A navigation light sits on the end of an aircraft's right wing and needs a cover that lets its light out and completes the wing tip.

Measured from the leading edge at the wing's end face, in the chord plane:

- The wing section there has a chord of 107.5 mm and is about 12.7 mm thick. The cover's outside must run on smoothly from it.
- The cover fills the front corner of the tip. It ends 38 mm aft at the end face, along a line that slants 10 degrees forward going outboard; behind that line the tip is foam.
- The light module is 14 mm long fore and aft, 4 mm high, and stands 2.4 mm out of the end face. Its middle is 22.6 mm aft and 0.6 mm below the chord plane. It gives off 0.1 W.
- The tip touches grass on landing and is knocked in transport.
- Sunlight, dry weather. Yearly need: 5,000.

The cover has to pass light and take knocks at the most exposed corner of the wing. Polycarbonate is clear and tough; here it carries a smoke tint. It must be a UV-stabilised grade, since the plain one yellows and turns brittle in sunlight. It is injection moulded and drawn along the span, since the hollow opens toward the wing.

Outside, it continues the wing's section and rounds off 13 mm beyond the end face. Inside, the hollow reaches 9.5 mm outboard, so the 2.4 mm module stands free of it. The wall along the slanted rear edge is 1.2 mm, which gives the glue a face against the foam tip.

Five flutes, 1.4 mm wide and 0.5 mm deep at a pitch of 4.5 mm, cross the rounded end. They run out along the span, the direction of draw, so they need no slide in the mould.

The model, in CadQuery:

```python
"""Tip lens right.

X runs to the left wing tip, Y aft, Z up, from an origin on the aircraft's centreline.
The leading edge at the right wing's end face, from which the brief measures, lies at X -352, Y 27.4, Z 0.
The left lens is built first, at positive X, and then mirrored."""

import math
import cadquery as cq

DRAFT = 1
ROOT_X, ROOT_CHORD, TIP_X = 39.2, 176, 352
LEAD_SWEEP, TRAIL_SWEEP = 5, 7.5
WING_THICK, WING_CAMBER = 0.11, 0.02
TRAIL_EDGE = 3  # the least wall of moulded foam
WING_TIP = [(356, 28.5, 127, 0.92), (360, 32, 113, 0.73), (363, 38, 97, 0.48), (365, 50, 76, 0.16)]  # x, leading y, trailing y, share of thickness
LENS_ROOM = [(351, 29.5, 130, 0.75), (355.5, 31.5, 122, 0.65), (359, 35, 110, 0.48), (361.5, 41.5, 94, 0.24)]
LENS_END, LENS_SLANT = 65, 10
FLUTES, FLUTE_PITCH, FLUTE_AT, FLUTE_W, FLUTE_DEEP = 5, 4.5, (355, 49), 1.4, 0.5  # they run out along the span from this x, about this y
SIDES = (1, -1)


def tan(degrees):
    return math.tan(math.radians(degrees))


def lead(x):
    return (x - ROOT_X) * tan(LEAD_SWEEP)


def trail(x):
    return ROOT_CHORD - (x - ROOT_X) * tan(TRAIL_SWEEP)


def airfoil(station, nose, tail, thick, camber=0):
    """A NACA four-digit section of the given thickness in mm, with a blunt trailing edge."""
    def point(u, way):
        s = 0.01 * u + 0.99 * u * u
        half = 5 * thick * (0.2969 * u - 0.126 * u ** 2 - 0.3516 * u ** 4 + 0.2843 * u ** 6 - 0.1036 * u ** 8) + TRAIL_EDGE / 2 * s
        mean = camber * thick * (1 - ((s - 0.4) / (0.4 if s < 0.4 else 0.6)) ** 2)
        return cq.Vector(station, nose + s * (tail - nose), mean + way * half)

    upper, lower = [
        cq.Edge.makeSpline([point(k / 14, way) for k in range(15)], parameters=list(range(15)))
        for way in SIDES
    ]
    return cq.Wire.assembleEdges([upper, lower, cq.Edge.makeLine(upper.endPoint(), lower.endPoint())])


def wing_tip(rows, start=()):
    thick = WING_THICK * (trail(TIP_X) - lead(TIP_X))
    sections = [airfoil(x, a, b, thick * share, WING_CAMBER / WING_THICK) for x, a, b, share in rows]
    return cq.Workplane(obj=cq.Solid.makeLoft([*start, *sections]))


def wing_section(x):
    return airfoil(x, lead(x), trail(x), WING_THICK * (trail(x) - lead(x)), WING_CAMBER / WING_THICK)


def lens_block(gap=0):
    outline = [
        (TIP_X - 5, 0),
        (TIP_X + 20, 0),
        (TIP_X + 20, LENS_END + gap - 20 * tan(LENS_SLANT)),
        (TIP_X - 5, LENS_END + gap + 5 * tan(LENS_SLANT)),
    ]
    return cq.Workplane("XY", origin=(0, 0, -15)).polyline(outline).close().extrude(30)


def make_tip_lens_left():
    tip, (x, middle) = wing_tip(WING_TIP, [wing_section(TIP_X)]), FLUTE_AT
    inner = tip.translate((-FLUTE_DEEP, 0, 0))
    lens = tip.intersect(lens_block())
    widening = 2 * 15 * tan(DRAFT)
    for k in range(FLUTES):
        flute = (
            cq.Workplane("YZ", origin=(x, middle + (k - (FLUTES - 1) / 2) * FLUTE_PITCH, 0))
            .rect(FLUTE_W, 30)
            .workplane(offset=15)
            .rect(FLUTE_W + widening, 30 + widening)
            .loft(ruled=True)
        )
        lens = lens.cut(flute.cut(inner))
    return lens.cut(wing_tip(LENS_ROOM).intersect(lens_block(-1.2)))


result = make_tip_lens_left().mirror("YZ")
```
